Body of a sealed air gripper: a wedge on a piston rod slides two jaws. 800 a year, in coolant, at 6.5 bar. x from the base, y along the jaws, z through the thickness; mm.

- Extension: feet at x 26, 80 x 50; tongue 53.6 wide to x 31.9. M4 screws at y ±33, z ±8.5; 10 mm sleeves at (-33, -19) and (33, 19); ducts at y ±23, z 16.
- Rod 12; wedge 42 x 14, moving between x 56 and 86.5.
- Spring 28.5 outside, 21.7 inside, seated at x 53.5. Piston hub 18 stops at x 32.
- Jaws at x 68: core 21 x 18, three 15° ribs a side, pitch 6.5, 25.5 over them; 28 N·m each.
- End caps at y ±49.5, sealing 30 mm shafts.
- Front cover 98.4 x 42 x 2, flush at x 90.
- Mounting screws, one set or the other, as their holes cross: M5 along x at y ±33, z ±19; M6 along z at x 50, y ±33, with 10 mm sleeves at z -25.
- Two G1/8 hoses, one M5 vent.
- 4 mm magnetic switches, in slots at y ±3, z 22.8 that run on from the extension's.

The jaws' 28 N·m and the rod's alignment both depend on this piece, so guide and rod bore are cut in one block of 7075. It is milled from bar, the guide's teeth are broached, and hard anodising gives the steel jaws a surface to run on.

The guide clears the jaws by 0.25 mm everywhere but on the flanks, which alone locate them. Behind it a 45 x 16 mm well takes the wedge. The rod runs in a boss 19 mm across, which also centres the spring and stops the piston's hub. Only the front 12.5 mm of the rod's hole guides, less the seal's groove; the rest is relieved to 13 mm.

An 80 mm window lets the wedge in from the front. It stops short of both ends, and the bridges left there give the cover and cap gaskets a closed land. The cap and joint gaskets lie in recesses, so the neighbours bear on metal. A plugged cross drilling leads the closing air to the chamber's head.

The part in FreeCAD (millimetres):

```python
"""Housing. Origin: the piston's axis in the base plane."""

from math import radians, sqrt, tan
import FreeCAD as App
import Part
from FreeCAD import Vector

PITCH = {2: 0.4, 3: 0.5, 4: 0.7, 5: 0.8, 6: 1.0}
CLEAR = {3: 3.4, 4: 4.5, 5: 5.5, 6: 6.6}  # ISO 273 medium
SLEEVE_D = 10
SLEEVE_SEAT = 3.5  # depth of a bored sleeve seat
DOWEL_SEAT = 5
DOWEL_PRESS = 0.02  # the hole that keeps a dowel is reamed so much under size; the other is H7
EDGE, LEAD_IN = 0.5, 0.3  # chamfers on the guide's teeth and the front of the rod's hole; in seats, ports and dowel holes
EASE = 30  # angle of the slopes that a seal passes
THICK, BODY_W = 50, 80
TOP = THICK / 2
FOOT_X, JOINT_X, GUIDE_X, JAW_X, FRONT_X = 26, 32, 49, 68, 90
TONGUE_W = 54
GUIDE_W, FRONT_CHAMFER = 99, 2
PLATE_X, PLATE_L, PLATE_W, PLATE_DEPTH = 76.5, 45, 13, 0.3  # recess for the type plate
MOUNT_Y, MOUNT_Z = 33, 19
MOUNTS = [(y, z) for y in (-MOUNT_Y, MOUNT_Y) for z in (-MOUNT_Z, MOUNT_Z)]
MOUNT_CBORE, MOUNT_CBORE_DEPTH = 10.5, 10
MOUNT_HOLE = 5.3
SIDE_X, SIDE_CBORE, SIDE_CBORE_DEPTH = 50, 11, 25
SIDE_MOUNTS = [(SIDE_X, -MOUNT_Y), (SIDE_X, MOUNT_Y)]
JOINT_SLEEVES = [MOUNTS[0], MOUNTS[3]]
TIE_Z = 8.5
TIE_THREAD = 10
TIES = [(y, z) for y in (-MOUNT_Y, MOUNT_Y) for z in (-TIE_Z, TIE_Z)]
PORT_D = 9.728
PORT_CORE = 8.8
PORT_X, PORT_Y = 41, 24.5
PORT_THREAD, PORT_DEPTH = 10, 11.5  # less the tap's lead, 7.7 of full thread: ISO 16030 asks for 7.4
PORTS = [(PORT_X, -PORT_Y), (PORT_X, PORT_Y)]
PURGE, PURGE_THREAD = (57.5, -20), 6  # M5
PURGE_DEPTH = 20
CROSS, CROSS_THREAD = (52, 24), 6.5  # plugged M5 drilling that leads the closing air, from the port at +y, to the head of the cylinder
CROSS_DEPTH = 27
DUCT_D, DUCT_Y, DUCT_Z = 3, 23, 16  # ducts from the ports to the M5 face ports in the base
DUCTS = [(-DUCT_Y, DUCT_Z), (DUCT_Y, DUCT_Z)]
SLOT_Y, SLOT_Z, SLOT_D, SLOT_MOUTH, SLOT_END = 3, 22.8, 4.1, 3, 69
SLOTS = [(-SLOT_Y, SLOT_Z), (SLOT_Y, SLOT_Z)]
SLOT_EYE_D, SLOT_EYE_DEPTH = 3.6, 4  # each slot ends in a round eye
SLOT_EYES = [(SLOT_END - SLOT_MOUTH / 2, y) for y, _ in SLOTS]
BORE_L = 48
BORE_W = 36
HEAD_X = 53.5
BOSS_D = 19
ROD_D = 12
ROD_RELIEF_D, ROD_GUIDE_X = 13, 43  # behind its guide the rod runs free in the boss
ROD_GROOVE_X = 46
ROD_GROOVE_D = 15.4
ROD_GROOVE_W = 2.5
JOINT_SEAT_W, JOINT_SEAT_R, JOINT_SEAT_DEPTH = 2.1, 4.5, 1.1
WELL_L, WELL_W, WELL_R, WELL_X = 45, 16, 4.5, 55.5  # room for the wedge under the jaws
CORE_W = 18
RIB_H = 3.75
RIB_ROOT = 4
RIB_PITCH = 6.5
FLANK = 15
RIBS = (-RIB_PITCH, 0, RIB_PITCH)
JAW_H = 21
JAW_OUT = 43.5
GUIDE_PLAY = 0.25
CHANNEL_W = CORE_W + 2 * GUIDE_PLAY
ROUND_ROOM_D = 31
CAP_Y, CAP_SCREW_X, CAP_SCREW_Z = GUIDE_W / 2, 14.5, 21
CAP_SCREWS = [(x, z) for x in (-CAP_SCREW_X, CAP_SCREW_X) for z in (-CAP_SCREW_Z, CAP_SCREW_Z)]
CAP_THREAD = 6.5
CAP_DOWELS, CAP_DOWEL_D = [(0, -CAP_SCREW_Z), (0, CAP_SCREW_Z)], 3  # they centre the lip seal on its jaw
CAP_SEAT_D, CAP_SEAT_DEPTH = 36.5, 0.8  # the gasket lies in the housing, and the cap bears on metal round it
GASKET_GAP = 0.4
COVER_W, COVER_T, COVER_PLAY, COVER_PITCH, COVER_ROW = 42, 2, 0.3, 22, 15.5
COVER_SEAT_X = FRONT_X - COVER_T - GASKET_GAP
COVER_SCREWS = [(k * COVER_PITCH, z) for k in range(-2, 3) for z in (-COVER_ROW, COVER_ROW)]
COVER_THREAD = 6.8
WINDOW_L = 80  # a bridge at each end of it gives the cover's and the caps' gaskets a closed land


def across(x):
    """The plane at a station; its sketch coordinates are y and z."""
    return App.Placement(Vector(x, 0, 0), App.Rotation(Vector(1, 1, 1), 120))


def extrude_across(face, start, end):
    """A section drawn in XY, set across the x axis and extruded from start to end."""
    return face.transformed(across(start).toMatrix()).extrude(Vector(end - start, 0, 0))


# Places for holes: points on a face that looks along way, each with the direction into the part
def on_x(x, spots, way=1):
    return [(Vector(x, y, z), Vector(-way, 0, 0)) for y, z in spots]


def on_y(y, spots, way=1):
    return [(Vector(x, y, z), Vector(0, -way, 0)) for x, z in spots]


def on_z(z, spots, way=1):
    return [(Vector(x, y, z), Vector(0, 0, -way)) for x, y in spots]


def hole(places, d, depth, lead=0):
    """A hole at each place, with a lead-in chamfer if it takes a sleeve, pin or shaft."""
    tools = [Part.makeCylinder(d / 2, depth, p, axis) for p, axis in places]
    if lead:
        tools += [Part.makeCone(d / 2 + lead, d / 2, lead, p, axis) for p, axis in places]
    return tools


def drill_point(places, d, depth):
    """The cone that a 140 degree drill leaves under a hole of that depth."""
    return [Part.makeCone(d / 2, 0, d / 2 * tan(radians(20)), p + axis * depth, axis) for p, axis in places]


def eased_mouth(places, d, lead):
    """A lead-in for a seal at each place: the hole d widens by lead on each side."""
    return [Part.makeCone(d / 2 + lead, d / 2, lead / tan(radians(EASE)), p, axis) for p, axis in places]


def core_depth(m, thread):
    """A blind thread is drilled three pitches deeper."""
    return thread + 3 * PITCH[m]


def tapped(places, m, thread, lead=0):
    return hole(places, m, thread, lead) + hole(places, m - PITCH[m], core_depth(m, thread))


def cut_each(shape, tools):
    for tool in tools:
        shape = shape.cut(tool)
    return shape


def slot(length, width):
    """A slot's face in XY, along x and centred on the origin."""
    r, a = width / 2, (length - width) / 2
    return Part.Face(Part.Wire([
        Part.LineSegment(Vector(-a, -r, 0), Vector(a, -r, 0)).toShape(),
        Part.Arc(Vector(a, -r, 0), Vector(a + r, 0, 0), Vector(a, r, 0)).toShape(),
        Part.LineSegment(Vector(a, r, 0), Vector(-a, r, 0)).toShape(),
        Part.Arc(Vector(-a, r, 0), Vector(-a - r, 0, 0), Vector(-a, -r, 0)).toShape(),
    ]))


def joint_seat():
    """Corners (y, z, radius) of the joint gasket's seat: it follows the bore below, and takes in both ducts above."""
    y, z, r = BORE_L / 2 + JOINT_SEAT_W, BORE_W / 2 + JOINT_SEAT_W, JOINT_SEAT_R
    return [(-y, -z, z), (y, -z, z), (y, z, r), (-y, z, r)]


def switch_slots(start, end):
    """Both C slots: a drilled bore, opened to the port face by a mouth with a round end."""
    places = on_x(start, SLOTS, -1)
    depth = end - start - SLOT_MOUTH
    tools = hole(places, SLOT_D, depth) + drill_point(places, SLOT_D, depth)
    for y, z in SLOTS:
        mouth = slot(end - start + SLOT_MOUTH, SLOT_MOUTH)
        mouth.translate(Vector((start - SLOT_MOUTH + end) / 2, y, z))
        tools.append(mouth.extrude(Vector(0, 0, TOP - SLOT_Z)))
    return tools


def rib_half_width(z):
    return RIB_ROOT / 2 - (z - CORE_W / 2) * tan(radians(FLANK))


def guide_section(half, core, flank):
    """Corners (x from the jaw's axis, z) of a core with three ribs a side; flank: half a rib, from root to crest."""
    rib = [(-x, z) for x, z in flank] + flank[::-1]
    side = [(-half, core), *[(at + x, z) for at in RIBS for x, z in rib], (half, core)]
    return [(x, -z) for x, z in side] + side[::-1]


def rounded_rectangle(corners):
    """A rectangle's face in XY from its corners (x, y, radius)."""
    points = [Vector(x, y, 0) for x, y, _ in corners]
    arcs = []
    for i, (_, _, r) in enumerate(corners):
        p = points[i]
        back = (points[i - 1] - p).normalize() * r
        ahead = (points[(i + 1) % 4] - p).normalize() * r
        arcs.append((p + back, p + (back + ahead) * (1 - sqrt(0.5)), p + ahead))
    edges = []
    for i, (start, middle, end) in enumerate(arcs):
        edges.append(Part.Arc(start, middle, end).toShape())
        edges.append(Part.LineSegment(end, arcs[(i + 1) % 4][0]).toShape())
    return Part.Face(Part.Wire(edges))


JAW_TIP = CORE_W / 2 + RIB_H
CHANNEL = guide_section(JAW_H / 2 + GUIDE_PLAY, CHANNEL_W / 2, [
    (rib_half_width(CHANNEL_W / 2) + EDGE, CHANNEL_W / 2), *[(rib_half_width(z), z) for z in (CHANNEL_W / 2 + EDGE, JAW_TIP + GUIDE_PLAY)]])
ROUND_ROOM_DEPTH = GUIDE_W / 2 - JAW_OUT + EDGE
ROD_RELIEF_DEPTH = ROD_GUIDE_X - JOINT_X - (ROD_RELIEF_D - ROD_D) / 2 / tan(radians(EASE))

body = Part.makeBox(GUIDE_X - FOOT_X, BODY_W, THICK, Vector(FOOT_X, -BODY_W / 2, -TOP))
body = body.cut(Part.makeBox(JOINT_X - FOOT_X, TONGUE_W, THICK, Vector(FOOT_X, -TONGUE_W / 2, -TOP)))
guide = Part.makeBox(FRONT_X - GUIDE_X, GUIDE_W, THICK, Vector(GUIDE_X, -GUIDE_W / 2, -TOP))
front_edges = [e for e in guide.Edges if e.CenterOfMass.x > FRONT_X - 0.01 and abs(e.CenterOfMass.y) < 0.01]
guide = guide.makeChamfer(FRONT_CHAMFER, front_edges)
housing = body.fuse(guide).removeSplitter()

# seat of the top cover
seat_w = COVER_W + 2 * COVER_PLAY
housing = housing.cut(Part.makeBox(FRONT_X - COVER_SEAT_X, GUIDE_W, seat_w, Vector(COVER_SEAT_X, -GUIDE_W / 2, -seat_w / 2)))
housing = cut_each(housing, tapped(on_x(COVER_SEAT_X, COVER_SCREWS), 4, COVER_THREAD))

# toothed guide, its window, the wedge's well and room for the round jaw ends
points = [Vector(JAW_X + x, -GUIDE_W / 2, z) for x, z in CHANNEL]
channel = Part.Face(Part.makePolygon(points + points[:1])).extrude(Vector(0, GUIDE_W, 0))
window = extrude_across(slot(WINDOW_L, CHANNEL_W), JAW_X, FRONT_X)
y, z = WELL_L / 2, WELL_W / 2
well = extrude_across(rounded_rectangle([(-y, -z, WELL_R), (y, -z, WELL_R), (y, z, WELL_R), (-y, z, WELL_R)]), WELL_X, JAW_X)
housing = cut_each(housing, [channel, window, well])
for way in (-1, 1):
    jaw_end = on_y(way * CAP_Y, [(JAW_X, 0)], way)
    screws = on_y(way * CAP_Y, [(JAW_X + x, z) for x, z in CAP_SCREWS], way)
    dowels = on_y(way * CAP_Y, [(JAW_X + x, z) for x, z in CAP_DOWELS], way)
    housing = cut_each(housing, hole(jaw_end, ROUND_ROOM_D, ROUND_ROOM_DEPTH)
                       + hole(jaw_end, CAP_SEAT_D, CAP_SEAT_DEPTH)
                       + tapped(screws, 3, CAP_THREAD)
                       + hole(dowels, CAP_DOWEL_D - DOWEL_PRESS, DOWEL_SEAT, LEAD_IN))

# oval bore round the rod's boss, gasket seat and rod seal groove
housing = housing.cut(extrude_across(slot(BORE_L, BORE_W), JOINT_X, HEAD_X))
housing = housing.cut(extrude_across(rounded_rectangle(joint_seat()), JOINT_X, JOINT_X + JOINT_SEAT_DEPTH))
boss = Part.makeCylinder(BOSS_D / 2, HEAD_X - JOINT_X, Vector(JOINT_X, 0, 0), Vector(1, 0, 0))
housing = housing.fuse(boss).removeSplitter()
boss_end = on_x(JOINT_X, [(0, 0)], -1)
housing = cut_each(housing, hole(boss_end, ROD_RELIEF_D, ROD_RELIEF_DEPTH)
                   + eased_mouth(boss_end, ROD_RELIEF_D, LEAD_IN)
                   + eased_mouth(on_x(JOINT_X + ROD_RELIEF_DEPTH, [(0, 0)], -1), ROD_D, (ROD_RELIEF_D - ROD_D) / 2)
                   + hole(on_x(WELL_X, [(0, 0)]), ROD_D, WELL_X - JOINT_X, EDGE)
                   + hole(on_x(ROD_GROOVE_X, [(0, 0)], -1), ROD_GROOVE_D, ROD_GROOVE_W))

# mounting holes and the joint to the extension
mounts = on_x(FRONT_X, MOUNTS)
side_mounts = on_z(TOP, SIDE_MOUNTS)
sleeves = on_z(-TOP, SIDE_MOUNTS, -1) + on_x(FOOT_X, JOINT_SLEEVES, -1)
housing = cut_each(housing, hole(mounts, MOUNT_CBORE, MOUNT_CBORE_DEPTH)
                   + hole(mounts, MOUNT_HOLE, FRONT_X - FOOT_X)
                   + hole(side_mounts, SIDE_CBORE, SIDE_CBORE_DEPTH)
                   + hole(side_mounts, CLEAR[6], THICK)
                   + hole(sleeves, SLEEVE_D, SLEEVE_SEAT, LEAD_IN)
                   + tapped(on_x(FOOT_X, TIES, -1), 4, TIE_THREAD))

# ports and ducts
ports = on_z(TOP, PORTS)
housing = cut_each(housing, hole(ports, PORT_D, PORT_THREAD, LEAD_IN) + hole(ports, PORT_CORE, PORT_DEPTH))
for spot, thread, depth in ((PURGE, PURGE_THREAD, PURGE_DEPTH), (CROSS, CROSS_THREAD, CROSS_DEPTH)):
    place = on_z(TOP, [spot])
    housing = cut_each(housing, tapped(place, 5, thread, LEAD_IN)
                       + hole(place, DUCT_D, depth)
                       + drill_point(place, DUCT_D, depth))
for spot, end in zip(DUCTS, (PORT_X, CROSS[0])):
    housing = cut_each(housing, hole(on_x(JOINT_X, [spot], -1), DUCT_D, end - JOINT_X))

# switch slots and the type plate's recess
housing = cut_each(housing, hole(on_z(TOP, SLOT_EYES), SLOT_EYE_D, SLOT_EYE_DEPTH))
housing = cut_each(housing, switch_slots(JOINT_X, SLOT_END))
plate = slot(PLATE_L, PLATE_W)
plate.rotate(Vector(0, 0, 0), Vector(0, 0, 1), 90)
plate.translate(Vector(PLATE_X, 0, TOP))
housing = housing.cut(plate.extrude(Vector(0, 0, -PLATE_DEPTH)))

result = housing.removeSplitter()
Part.show(result)
```
